- Inboard half of a drone arm's folding joint, outdoors; 800 a year.
- Datum: tube axis at the joint face; x outboard, y toward the lock, z up (mm).
- Carbon tube, 40 outside, 36 inside, comes from inboard.
- Hinge: upright at (−9, −34). The outer half's tongue is 24 thick, with a 1 mm washer on each face. The pin is 12 across at the top and 8 below, with a 3 mm cross key.
- Lock: an M6 bolt at y 35 pulls 3.2 kN through a 12 mm ball centred at x −27.5, in a hardened seat 16 across and 6 long. It swings out sideways.
- Rotor lift bends the closed joint with 130 N m. Pull takes up hinge play and swings the arm 0.6° past straight.
- Conduit, 15.8 across, bends through the middle.
- On top, z 25: M3 screws at (−6, −16) and (−6, 6); antenna lead at (−19, −12).

Fork, lock ears and body share one section, so I have it extruded in 6061 and sawn. The sleeve and bore are then turned, and the lugs and holes milled.

The tube is bonded 74 mm deep in a 40.2 mm bore, with five holes for M4 pinning screws. A 34 mm way with a rounded mouth passes the conduit.

Full flat faces would touch at an unknown place. Instead two lands, 20 × 6 mm, sit 22 mm above and below the axis. They are crowned at R 600, because an arm 0.6° past straight would load flat lands on one edge. Contact falls about 26 mm from the hinge: 3.2 kN × 69/26 = 8.5 kN, and 8.5 kN × 22 mm = 187 N m before the joint opens, against 130. The face is set back 0.4 mm round the lands and 0.8 mm on the lock's side, where the swing closes the gap.

The part in build123d (millimetres):

```python
"""Inner socket. Only two lands meet the outer socket, 22 mm above and below the axis. They are crowned, so they bear in their middle when the draw bolt takes up the hinge's play and stretch;
the face on the lock's side is set further back, and stays clear."""

import math
from build123d import *

TUBE_D = 40
PITCH = {3: 0.5, 4: 0.7, 5: 0.8, 6: 1.0, 8: 1.25}
TAP_DRILL = {3: 2.5, 4: 3.3, 5: 4.2, 6: 5.0, 8: 6.8}
LEAD_IN, EDGE_BREAK = 0.5, 0.3
SOCKET_BORE, SOCKET_WAY, WAY_ROUND = 40.2, 34, 2
HEAD_HALF, HEAD_CHAMFER = 25, 11
INNER_HEAD, INNER_LENGTH, INNER_SHOULDER, WAIST_D, COLLAR_D, COLLAR_W = 26, 84, 10, 46, 49, 24
LAND_YS, LAND_Z, LAND_RELIEF = (-20, 0), 19, 0.4  # from, to; inner edge
LAND_CROWN_R, LAND_CREST_Y, LOCK_RELIEF = 600, -14, 0.8
LUG_R, LUG_Y = 9, 34
HINGE = (-LUG_R, -LUG_Y)
TONGUE_HALF = 12
HINGE_D = 8
JOURNAL_D = 12
KEY_REACH = 10.5
KEY_SLOT = (3.1, 4.5)
FRICTION_WASHER = (17, 8.1, 1)
FORK_FLOOR = PIN_SHOULDER = TONGUE_HALF + FRICTION_WASHER[2]
FORK_ROOF = PIN_SHOULDER + 0.5
STUB_PINS = [*((-72, turn) for turn in (0, 90, 180, 270)), (-45, 90)]  # x, degrees from the top toward the hinge
COAX_AT = (-19, -12)
COAX_THREAD = 8
POST_SCREWS = [(-6, -16), (-6, 6)]
POST_THREAD = 5.5
LOCK_Y = 35
BOLT_SLOT = 7
SEAT_D = 16
SEAT_L = 6
LEVER_T = 18
EARS = {"fork": (BOLT_SLOT / 2, 14), "tongue": (LEVER_T / 2 + 0.2, 17.5)}  # from, to
LUG_ROUNDS = [(-16, 38, 6), (1 - INNER_HEAD, 43, 1)]  # x, y, radius
HANG = (Align.CENTER, Align.CENTER, Align.MAX)
ALONG_X = Rot(0, 90, 0)


def polar(radius, angle):
    return radius * math.cos(math.radians(angle)), radius * math.sin(math.radians(angle))


def bore(places, d, depth):
    """Flat-bottomed holes, from each place down its -z."""
    with Locations(*places):
        Cylinder(d / 2, depth, align=HANG, mode=Mode.SUBTRACT)


def blind_thread(places, d, depth):
    """A thread, and the tap drill's hole three pitches deeper."""
    bore(places, d, depth)
    bore(places, TAP_DRILL[d], depth + 3 * PITCH[d])


def lead_in(place, d, size=EDGE_BREAK):
    """Chamfers the mouth of a hole that runs down from place."""
    with Locations(place):
        Cone(d / 2 - size, d / 2 + size, 2 * size, align=HANG, mode=Mode.SUBTRACT)


def hull_sketch(circles):
    """The outline that a band makes round circles (x, y, radius), listed anticlockwise; radius 0 is a corner."""
    touches = []
    for (x0, y0, r0), (x1, y1, r1) in zip(circles, [*circles[1:], circles[0]]):
        out = math.degrees(math.atan2(y1 - y0, x1 - x0) - math.acos((r0 - r1) / math.hypot(x1 - x0, y1 - y0)))
        touches.append((Vector(x0, y0) + polar(r0, out), Vector(x1, y1) + polar(r1, out)))
    with BuildSketch() as sketch:
        with BuildLine():
            for (start, end), (onward, _) in zip(touches, [*touches[1:], touches[0]]):
                Line(start, end)
                if (onward - end).length > 1e-6:
                    TangentArc(end, onward, tangent=end - start)
        make_face()
    return sketch.sketch


def holes(points, d):
    with Locations(*points):
        Circle(d / 2, mode=Mode.SUBTRACT)


def head_section(hinge_side):
    """The extruded section of a socket, as (y, z): a solid body, two ears for the lock, and a fork or a tongue."""
    cut = HEAD_HALF - HEAD_CHAMFER
    reach, ear_reach, (ear_in, ear_out) = LUG_Y + LUG_R + 1, LOCK_Y + LUG_R + 1, EARS[hinge_side]
    root = LOCK_Y - BOLT_SLOT / 2 - 1 if hinge_side == "fork" else HEAD_HALF
    lock_side = [(root, ear_in), (ear_reach, ear_in), (ear_reach, ear_out), (HEAD_HALF + cut - ear_out, ear_out), (cut, HEAD_HALF)]
    if hinge_side == "fork":
        upper, lower = ([*lock_side, (-reach, HEAD_HALF), (-reach, lug), (-HEAD_HALF, lug)] for lug in (FORK_ROOF, FORK_FLOOR))
    else:
        upper = lower = [*lock_side, (LAND_YS[0], HEAD_HALF), (-HEAD_HALF, -LAND_YS[0]), (-HEAD_HALF, TONGUE_HALF), (-reach - LUG_R, TONGUE_HALF)]
    return [*upper, *((y, -z) for y, z in reversed(lower))]


def inner_plan():
    return hull_sketch([(*HINGE, LUG_R), (0, HEAD_HALF, 0), *LUG_ROUNDS, (-INNER_HEAD, -HEAD_HALF, 0)])


def inner_sleeve_points():
    """(radius, x) along the inner socket's turned outside."""
    collar = -INNER_LENGTH + COLLAR_W
    step = (COLLAR_D - WAIST_D) / 2
    return [(COLLAR_D / 2 - 1, -INNER_LENGTH), (COLLAR_D / 2, -INNER_LENGTH + 1), (COLLAR_D / 2, collar), (WAIST_D / 2, collar + 4 * step), (WAIST_D / 2, -INNER_HEAD)]


def socket_room(mouth, shoulder, face):
    """(radius, x) along a socket's bore, from its mouth to the fold face."""
    inward = math.copysign(1, face - mouth)
    return [(SOCKET_BORE / 2 + LEAD_IN, mouth), (SOCKET_BORE / 2, mouth + inward * LEAD_IN), (SOCKET_BORE / 2, shoulder), (SOCKET_WAY / 2, shoulder), (SOCKET_WAY / 2, face)]


STUB_PIN_SEATS = [Pos(x, 0, 0) * Rot(turn, 0, 0) * Pos(0, 0, (COLLAR_D if x < COLLAR_W - INNER_LENGTH else WAIST_D) / 2) for x, turn in STUB_PINS]
BALL_SEAT = Pos(-INNER_HEAD, LOCK_Y) * Rot(0, -90, 0)


def about_x(points):
    """The section between a line of (radius, x) and the x axis."""
    with BuildSketch() as sketch:
        Polygon((points[0][1], 0), *((x, r) for r, x in points), (points[-1][1], 0), align=None)
    return sketch.sketch


def round_way(place):
    """Rounds the cable way's mouth, which lies at place."""
    r = SOCKET_WAY / 2 + WAY_ROUND
    with BuildPart(mode=Mode.PRIVATE) as cutter:
        with BuildSketch(Plane.XZ):
            Rectangle(r, WAY_ROUND, align=(Align.MIN, Align.MAX))
            holes([(r, -WAY_ROUND)], 2 * WAY_ROUND)
        revolve(axis=Axis.Z)
    add(place * cutter.part, mode=Mode.SUBTRACT)


with BuildPart() as part:
    with BuildSketch(Plane.YZ):
        Polygon(*head_section("fork"), align=None)
    extrude(amount=INNER_HEAD, dir=(-1, 0, 0))
    extrude(inner_plan(), amount=HEAD_HALF + 1, both=True, mode=Mode.INTERSECT)
    revolve(about_x(inner_sleeve_points()), Axis.X)
    revolve(about_x(socket_room(-INNER_LENGTH, -INNER_SHOULDER, 0)), Axis.X, mode=Mode.SUBTRACT)
    round_way(ALONG_X)
    split(bisect_by=Plane.YZ.offset(-LAND_RELIEF), keep=Keep.BOTTOM)
    with Locations((-LOCK_RELIEF, LAND_YS[1])):
        Box(LOCK_RELIEF, LOCK_Y, 4 * HEAD_HALF, align=(Align.MIN, Align.MIN, Align.CENTER), mode=Mode.SUBTRACT)
    with BuildSketch(Plane.XY.offset(LAND_Z), Plane.XY.offset(-HEAD_HALF)):
        with Locations((-LAND_RELIEF, LAND_YS[0])):
            Rectangle(2 * LAND_RELIEF, LAND_YS[1] - LAND_YS[0], align=Align.MIN)
        with Locations(Pos(-LAND_CROWN_R, LAND_CREST_Y) * Rot(0, 0, 180)):
            Circle(LAND_CROWN_R, mode=Mode.INTERSECT)
    extrude(amount=HEAD_HALF - LAND_Z)
    bore([(*HINGE, HEAD_HALF)], JOURNAL_D, HEAD_HALF)
    bore([HINGE], HINGE_D, HEAD_HALF)
    lead_in((*HINGE, HEAD_HALF), JOURNAL_D)
    with BuildSketch(Plane.XY.offset(HEAD_HALF)):
        SlotCenterPoint((HINGE[0], HINGE[1] + KEY_REACH / 2), (HINGE[0], HINGE[1] + KEY_REACH), KEY_SLOT[0])
    extrude(amount=-KEY_SLOT[1], mode=Mode.SUBTRACT)
    bore([BALL_SEAT], SEAT_D, SEAT_L)
    lead_in(BALL_SEAT, SEAT_D)
    bore([(*COAX_AT, HEAD_HALF)], COAX_THREAD, HEAD_HALF)
    blind_thread([(*at, HEAD_HALF) for at in POST_SCREWS], 3, POST_THREAD)
    bore(STUB_PIN_SEATS, 4, TUBE_D / 4)

result = part.part
```
